Eight a year are needed of this bearing housing, which is welded into the ends of a manipulator's arms. Each holds two sealed roller bearings, 55 mm outside and 34 mm wide, one from each end. A snap ring on the outer ring stops each bearing with 5 mm of it still standing out.

The boss turns between two welded fork plates with 154 mm between them. Its arm holds it by two plates, 12 or 15 mm thick, whose inner faces are 100 mm apart; the arm's tube ends 45 mm from the axis. One bearing carries up to 26 kN. Both pivots of an arm must end up parallel and at the same centres as those of its partner.

It must weld well and then hold a true bore, so it is turned from S355 tube: 80 mm outside, which stays 5 mm clear of the arm's tube. The wall is 12.5 mm, thick enough to weld to and still be bored afterwards.

The length follows from the fork. At 139 mm, plus 5 mm of bearing at each end, the assembly is 149 mm wide and leaves 2.5 mm to each plate for weld distortion. It also sets the bearings' centres 115 mm apart.

The bore runs straight through, since the snap rings locate the bearings and no inner shoulder is needed. It is first turned to 50 mm, which leaves 2.5 mm a side to bore away, since welding can shift or tilt a boss by a millimetre or more on an arm with 1,380 mm between its pivots. Once the arm is welded, one set-up bores both of its bosses to 54.97 mm, a light press fit, and that fixes their distance and makes them parallel. The same set-up faces their ends square to the bore, since the snap rings seat on them; each end is first left 2 mm long, and the facing brings the boss to 139 mm.

The part in FreeCAD (millimetres):

```python
"""Boss."""

import FreeCAD as App
import Part
from FreeCAD import Vector

RING_PRESS = 0.03  # N7 seat round the outer ring of a pivot bearing
PIVOT_BEARING = (30, 55, 34)
BOSS_D, BOSS_L = 80, 139  # with its bearings it stands 2.5 clear of each plate of a welded fork


def rims(shape, diameter):
    """The circular edges of a given diameter."""
    return [e for e in shape.Edges if isinstance(e.Curve, Part.Circle) and abs(e.Curve.Radius - diameter / 2) < 1e-4]


def make_boss():
    end, seat = BOSS_L / 2, PIVOT_BEARING[1] - RING_PRESS
    base = Vector(0, 0, -end)
    boss = Part.makeCylinder(BOSS_D / 2, BOSS_L, base).cut(Part.makeCylinder(seat / 2, BOSS_L, base))
    boss = boss.makeChamfer(1, rims(boss, BOSS_D))
    return boss.makeChamfer(0.5, rims(boss, seat))


result = make_boss()
Part.show(result)
```
